A small stepper motor pans a robot's camera by driving a rubber-tyred wheel over a flat plate. Design the wheel. Datum: the motor's mounting face, measured outward along its shaft.

- The shaft is 5 mm in diameter and ends at 24 mm. From 6 mm outward it has a flat, 2 mm from its axis.
- Screw heads round the shaft reach 6 mm.
- The tyre is a rubber ring of 5 mm cord. On the wheel it must measure 76 mm outside, with its middle at 12 mm.
- The shaft's axis is 37 mm above the plate, which squeezes the tyre by 1 mm. No metal may touch the plate.
- Peak torque is 0.4 Nm, in both directions, at up to 22 rpm.
- The tyre must be replaceable, and must not walk off sideways.
- Ten wheels a year, used under a closed dome.

The tyre sets the rim. A groove 5 mm wide and 66 mm in diameter puts the outside of the 5 mm cord at 76 mm. The flanges are 71 mm across, so they hold half the cord sideways and still clear the plate by 37 − 35.5 = 1.5 mm. The ring is stretched on over a flange and grips by its own tension.

The wheel is turned from 6061-T6 bar in one piece. Its rim runs from 7 to 17 mm, 1 mm clear of the screw heads, with the groove centred on 12 mm. An 18 mm hub continues to the shaft's end.

The bore is reamed to 5 mm, so that the wheel runs true; an eccentric wheel would vary the squeeze on the tyre. One M3 set screw, 3.5 mm from the hub's end, bears on the shaft's flat. It is enough for 0.4 Nm, and it stands outside the rim, where a key reaches it.

CAD program (CadQuery, mm):

```python
"""Pan wheel."""

import cadquery as cq

LEAD = 0.5
SHEET = 3
YOKE_X = (-103, 53)
PAN_WHEEL_R = 38
PAN_TRACK = 112
TYRE_CORD = 5
NEMA_SHAFT = (5, 24)


def stepped(z, *steps, lead=LEAD):
    """Corners (radius, z) of a turned outline from z upward; each step is (diameter, z at its end)."""
    corners = []
    for d, end in steps:
        corners += [(d / 2, z), (d / 2, end)]
        z = end
    (r0, z0), (r1, z1) = corners[0], corners[-1]
    return [(r0 - lead, z0), (r0, z0 + abs(lead)), *corners[1:-1], (r1, z1 - abs(lead)), (r1 - lead, z1)]


def bored(z, *steps):
    return stepped(z, *steps, lead=-0.3)


PAN_WHEEL_Z = YOKE_X[0] + SHEET + PAN_TRACK
PAN_GROOVE = 2 * (PAN_WHEEL_R - TYRE_CORD)
outside = stepped(
    PAN_WHEEL_Z - 5,
    (PAN_GROOVE + 5, PAN_WHEEL_Z - TYRE_CORD / 2),
    (PAN_GROOVE, PAN_WHEEL_Z + TYRE_CORD / 2),
    (PAN_GROOVE + 5, PAN_WHEEL_Z + 5),
    (18, NEMA_SHAFT[1]),
)
inside = bored(PAN_WHEEL_Z - 5, NEMA_SHAFT)

part = (
    cq.Workplane("XZ")
    .polyline(outside + inside[::-1])
    .close()
    .revolve(360, (0, 0), (0, 1))
)

PAN_WHEEL_HOLE = (
    cq.Workplane("YZ", origin=(9, 0, NEMA_SHAFT[1] - 3.5))
    .circle(3 / 2)
    .extrude(-8)
)

result = part.cut(PAN_WHEEL_HOLE)
```
